Between the skirt and the hip shells of a dress-shaped robot runs a gap that needs a coloured trim, which also lines the shells up. Datum: the robot's vertical axis, front at −y, heights above the floor, in mm.

- Both shells have 3 mm walls on one smooth skin. At its narrowest it is 172 wide, from y = −64 to 92.
- The gap is 8.4 wide. In front it is a V with its tip at 497; it rises to 568 at the sides and runs level round the back.
- A stick-on sensor, 28 across, faces forward at (0, −69, 497). Its socket, 10 × 5 and 9 deep, lies behind it at 501. The front hip shell has a round cut-out about the sensor, 28.6 across.
- Frame parts 112 wide, from y = −50 to 70, pass through the inside. Their corners are cut back: they are 70 wide at y = −50, 96 at −46 and at 70, and have their full width only from −38 to 54.
- The hip shells lift off for service; the trim stays on the skirt.
- 150 a year, indoors, touched by visitors.

The job is cosmetic and locating at once, so I make a bead on a sleeve. The bead is 8 mm high and stands 1 mm proud of the skin, which hides small steps between the shells. The sleeve reaches 7 mm beyond it, up and down, behind both shells.

The sleeve is straight, not curved like the skin, so the trim drops squarely into the skirt. It is sized at the narrowest section, 0.8 mm inside the shells there, with a 2 mm wall. The frame parts pass through.

A round boss behind the sensor gives it a flat seat. It is cut off at the bead's lower edge, where the skirt begins. A 12 × 7 mm slot takes the socket. The trim is 10.7 mm thick there, so the socket ends 1.7 mm short of the inside, and its plug goes into the slot.

A closed V-shaped ring with a sleeve would need a costly mould for 150 a year. I print it in resin, sand it and paint it. Tape holds it to the skirt.

The part in CadQuery (millimetres):

```python
"""Knee trim. A bead between skirt and hips, on a sleeve that locates both."""

import math
import cadquery as cq

FAR = 1000
DRESS = ((180, 229, -154, 231, 8, 2.1, 17, 0), (222, 215, -143, 217, 8, 2.1, 16, 0), (304, 178, -118, 181, 8, 2.1, 13, 0),
         (385, 136, -92, 141, 8, 2.1, 10, 0), (450, 104, -74, 110, 8, 2.1, 7, 0), (505, 89, -66, 95, 8, 2.1, 4, 0),
         (570, 86, -64, 92, 8, 2.1, 3, 0), (628, 97, -67, 98, 8, 2.1, 3, 0), (709, 114, -73, 108, 8, 2.2, 3, 0),
         (770, 124, -77, 113, 8, 2.3, 4, 0), (808, 128, -77, 114, 8, 2.3, 4, 0), (835, 123, -75, 110, 8, 2.3, 4, 0),
         (895, 99, -68, 89, 8, 2.4, 3, 0))
TURNS, CREASE = (0, 10, 18, 27, 39, 55, 72, 90, 112, 135, 157, 180), 23  # degrees from the front: a section's points, the facet's edge
FORMED_WALL = 3
KNEE_Z, KNEE_SIDE_Z, KNEE_TRIM_H, KNEE_SENSOR_D, KNEE_SENSOR_Y = 497, 568, 8, 28, -69
KNEE_SLOPE, KNEE_END_SLOPE, KNEE_TIP_R, KNEE_SIDE_R = 49, 12, 37, 18
KNEE_SOCKET, KNEE_SOCKET_Z = (10, 5, 9), 501  # the sensor's plug lies inside the trim
DRESS_SPLIT = 8


def ring(z, half, front, back, mid, n, facet, x):
    """The points of one section, from the middle of the back round by +x."""
    points = []
    for turn in (*TURNS[::-1], *(-t for t in TURNS[1:-1])):
        s, c = math.sin(math.radians(turn)), math.cos(math.radians(turn))
        r = (abs(s) ** n + abs(c) ** n) ** (-1 / n)
        y = mid - r * c * (mid - front + facet if c > 0 else back - mid) + facet * max(1 - (turn / CREASE) ** 2, 0)
        points.append(cq.Vector(x + half * r * s, y, z))
    return points


def faired(rows, step):
    """Rows at even steps, on curves that pass through the given ones and never overshoot them."""
    runs = [math.hypot(b[0] - a[0], max(abs(v - u) for u, v in zip(a[1:4], b[1:4]))) for a, b in zip(rows, rows[1:])]
    rates = [[(v - u) / h for u, v in zip(a, b)] for a, b, h in zip(rows, rows[1:], runs)]
    slopes = [rates[0], *([2 * p * q / (p + q) if p * q > 0 else 0 for p, q in zip(a, b)] for a, b in zip(rates, rates[1:])), rates[-1]]
    count, out = round(sum(runs) / step), []
    for i in range(count + 1):
        s, k = i * sum(runs) / count, 0
        while k < len(runs) - 1 and s > runs[k]:
            s, k = s - runs[k], k + 1
        t, h = s / runs[k], runs[k]
        out.append([(1 + 2 * t) * (1 - t) ** 2 * a + t * (1 - t) ** 2 * h * p + t * t * (3 - 2 * t) * b + t * t * (t - 1) * h * q
                    for a, b, p, q in zip(rows[k], rows[k + 1], slopes[k], slopes[k + 1])])
    return out


def skin(rows, step, inset=0.0):
    """The smooth solid through rows, or what lies inset inside it; an end stays at its height."""
    grid = [ring(*row) for row in faired(rows, step)]
    knots = [180 - t for t in (*TURNS[::-1], *(-t for t in TURNS[1:]))]
    wires = []
    for i, row in enumerate(grid):
        below, above = grid[max(i - 1, 0)], grid[min(i + 1, len(grid) - 1)]
        line = cq.Edge.makeSpline(row, periodic=True, parameters=knots)
        points = [p + line.tangentAt(k, mode="parameter").cross(b - a).normalized() * inset
                  for p, k, a, b in zip(row, knots, below, above)]
        if i in (0, len(grid) - 1):
            points = [p + (b - a) * ((row[0].z - p.z) / (b.z - a.z)) for p, a, b in zip(points, below, above)]
        wires.append(cq.Wire.assembleEdges([cq.Edge.makeSpline(points, periodic=True, parameters=knots)]))
    return cq.Workplane(obj=cq.Solid.makeLoft(wires))


def rim(rows, z, inset, level):
    """An outline of arcs, drawn at level, that follows the skin at height z, inset inside it."""
    height, half, front, back, *rest = min(faired(rows, 1), key=lambda row: abs(row[0] - z))
    p = ring(0, half - inset, front + inset, back - inset, *rest)
    outline = cq.Workplane("XY", origin=(0, 0, level)).moveTo(p[0].x, p[0].y)
    for i in range(1, len(p), 2):
        outline = outline.threePointArc(p[i], p[(i + 1) % len(p)])
    return outline.close()


def knee_points(offset):
    """The right half of the knee trim's middle, a V with a round tip and round shoulders, moved square to itself by offset."""
    normal = lambda angle: cq.Vector(-math.sin(math.radians(angle)), math.cos(math.radians(angle)), 0)
    up, end = normal(KNEE_SLOPE), normal(KNEE_END_SLOPE)
    rise = KNEE_SIDE_Z - KNEE_Z - KNEE_TIP_R * (1 - up.y) - KNEE_SIDE_R * (end.y - up.y)
    tip = cq.Vector(0, KNEE_Z + KNEE_TIP_R, 0)
    shoulder = tip - up * (KNEE_TIP_R + KNEE_SIDE_R) + cq.Vector(-up.y / up.x, 1, 0) * rise
    right = [tip - up * (KNEE_TIP_R - offset), *(shoulder + way.normalized() * (KNEE_SIDE_R + offset) for way in (up, up + end, end))]
    return [(p.x, p.y) for p in right]


def under_knee(offset):
    """All that lies below an edge of the knee trim: a V in front, level at the back."""
    right = knee_points(offset)
    left = [(-x, z) for x, z in right]
    side_z = right[3][1]
    front = (
        cq.Workplane("XZ", origin=(0, DRESS_SPLIT, 0))
        .moveTo(-FAR, -FAR)
        .lineTo(-FAR, side_z)
        .lineTo(*left[3])
        .threePointArc(left[2], left[1])
        .lineTo(*left[0])
        .threePointArc((0, KNEE_Z + offset), right[0])
        .lineTo(*right[1])
        .threePointArc(right[2], right[3])
        .lineTo(FAR, side_z)
        .lineTo(FAR, -FAR)
        .close()
        .extrude(FAR)
    )
    back = (
        cq.Workplane("XY")
        .box(2 * FAR, FAR / 2, side_z + FAR, centered=(True, False, False))
        .translate((0, DRESS_SPLIT, -FAR))
    )
    return front.union(back)


def knee_band(reach):
    """All that lies within reach of the middle of the knee trim."""
    return under_knee(reach).cut(under_knee(-reach))


reach = KNEE_TRIM_H / 2 + 7
bead = skin(DRESS, 32, -1).intersect(knee_band(KNEE_TRIM_H / 2))

# the sensor's seat
seat = (
    cq.Workplane("XZ", origin=(0, KNEE_SENSOR_Y, KNEE_Z))
    .circle(KNEE_SENSOR_D / 2)
    .extrude(-12)
    .cut(under_knee(-KNEE_TRIM_H / 2))
)
socket = (
    cq.Workplane("XZ", origin=(0, KNEE_SENSOR_Y, KNEE_SOCKET_Z))
    .rect(KNEE_SOCKET[0] + 2, KNEE_SOCKET[1] + 2)
    .extrude(-20)
)

trim = (
    rim(DRESS, KNEE_SIDE_Z - 8, FORMED_WALL + 0.8, KNEE_Z - 20)
    .extrude(120)
    .intersect(knee_band(reach))
    .union(bead)
    .union(seat)
    .cut(rim(DRESS, KNEE_SIDE_Z - 8, FORMED_WALL + 2.8, KNEE_Z - 30).extrude(140))
    .cut(socket)
)

result = trim
```
